Please design the rotating shell of a small outrunner motor. It carries the magnets and drives a propeller at 30,000 rpm with up to 0.19 N m.

Datum: the face the propeller sits on, 13 mm across; depths run down from it. A shaft with a 6.03 mm seat is pressed in from below until its collar, 7.2 mm across, stops at 4.0 mm depth. A steel ring, 26.4 mm outside, is bonded in from 5.7 to 14.5 mm. Inside it sit 14 magnets, each 3.6 mm wide, on an outside diameter of 24.16 mm, from 4.9 to 12.9 mm. They must be evenly spaced and stopped at the top. They run round a fixed stator 22 mm across, which reaches up to 4.9 mm depth, with an air gap of 0.18 mm.

The coils reach up to 3.5 mm depth between radii of 6.7 and 10 mm, and need cooling air. Wires pass out below 15 mm depth. Dry, dusty air; 4,000 a year.

Runout eats directly into the air gap, so the bell is turned from 7075-T6 bar, with its bores held to close tolerances. The ring's bore is 26.44 mm, which leaves 0.02 mm a side for adhesive. The outside is 28.5 mm, for a wall of 1.03 mm.

Above the ring, a band reaches inward with 14 milled notches, 0.8 mm deep and 3.7 mm wide. Each takes the end of a magnet with 0.1 mm of play, so the bell itself spaces and stops them.

The coils come up to 3.5 mm depth, and the roof's underside lies at 3.0, so they clear by 0.5 mm. A hub 11 mm across runs down inside them to 4.0 mm and gives the shaft a longer grip in its 6.00 mm bore. Six windows open the roof for air and leave spokes 2.5 mm wide. The rim ends at 14.7 mm, above the wires.

The part in CadQuery (millimetres):

```python
"""Bell, propeller side up. The propeller's face, the brief's datum, lies at z = 18.5, so a depth is 18.5 - z."""

import cadquery as cq

STATOR_D = 22
STATOR_H = 8
STATOR_Z = 5.6
AIR_GAP, MAGNET_T, MAGNET_W, MAGNETS = 0.18, 0.9, 3.6, 14  # all tolerances together take 0.15 of the gap
RING_T, RING_Z, RING_H, BOND = 1.1, 4, 8.8, 0.02  # the ring carries half a magnet's flux at under 1.7 T
MAGNET_R = STATOR_D / 2 + AIR_GAP
RING_R = MAGNET_R + MAGNET_T + BOND
RING_TOP, MAGNET_TOP = RING_Z + RING_H, STATOR_Z + STATOR_H
COMB_R, NOTCH_BACK, NOTCH_R, NOTCH_PLAY = 11.3, 13.1, 1.1, 0.1  # a notch in the bell spaces and stops each magnet
BELL_BORE_R = RING_R + RING_T + BOND
BELL_D, BELL_RIM_R, BELL_Z, BELL_TOP, BELL_ROOF = 28.5, 13.8, 3.8, 18.5, 15.5
BELL_HUB_D, BELL_HUB_Z, BELL_WINDOW_Z = 11, 14.5, 14.4
BELL_BAND, BELL_CROWN, PROP_SEAT_D = (8, 12.5), (10.5, 17.3), 13
BELL_WINDOWS, BELL_WINDOW = 6, [(7, -2.6, 1.1), (11.8, -5.4, 2), (13.2, 0, 10), (11.8, 5.4, 2), (7, 2.6, 1.1)]
BELL_SEAT_D = 6
LEAD_IN = 0.3


def rounded(corners, bottom, top):
    """A prism from corners (x, y, radius)."""
    body = cq.Workplane("XY", origin=(0, 0, bottom)).polyline([c[:2] for c in corners]).close().extrude(top - bottom)
    for x, y, radius in corners:
        body = body.edges(cq.selectors.NearestToPointSelector((x, y, (bottom + top) / 2))).fillet(radius)
    return body


def magnet_notch():
    """It runs out into the bell's open middle."""
    half, start = (MAGNET_W + NOTCH_PLAY) / 2, COMB_R - 2
    corners = [(start, -half, NOTCH_R), (NOTCH_BACK, -half, NOTCH_R), (NOTCH_BACK, half, NOTCH_R), (start, half, NOTCH_R)]
    return rounded(corners, RING_TOP, MAGNET_TOP)


def around(body, count):
    """Copies of a body, evenly spaced about the bell's axis."""
    solid = body.val()
    return cq.Workplane("XY").polarArray(0, 0, 360, count).eachpoint(lambda loc: solid.moved(loc))


r, seat, hub = BELL_D / 2, BELL_SEAT_D / 2, BELL_HUB_D / 2
# the rim's arc runs tangent into the upright band
rim_arc = ((r - BELL_RIM_R) ** 2 + (BELL_BAND[0] - BELL_Z) ** 2) / (2 * (r - BELL_RIM_R))
bell = (
    cq.Workplane("XZ")
    .moveTo(BELL_RIM_R, BELL_Z)
    .radiusArc((r, BELL_BAND[0]), -rim_arc)
    .lineTo(r, BELL_BAND[1])
    .tangentArcPoint(BELL_CROWN, relative=False)
    .lineTo(PROP_SEAT_D / 2, BELL_TOP)
    .lineTo(seat, BELL_TOP)
    .lineTo(seat, BELL_HUB_Z + LEAD_IN)
    .lineTo(seat + LEAD_IN, BELL_HUB_Z)
    .lineTo(hub, BELL_HUB_Z)
    .lineTo(hub, BELL_ROOF)
    .lineTo(COMB_R, BELL_ROOF)
    .lineTo(COMB_R, RING_TOP)
    .lineTo(BELL_BORE_R, RING_TOP)
    .lineTo(BELL_BORE_R, BELL_Z + LEAD_IN)
    .lineTo(BELL_BORE_R + LEAD_IN, BELL_Z)
    .close()
    .revolve(360, (0, 0, 0), (0, 1, 0))
    .cut(around(magnet_notch(), MAGNETS))
    .cut(around(rounded(BELL_WINDOW, BELL_WINDOW_Z, BELL_TOP), BELL_WINDOWS))
)

result = bell
```
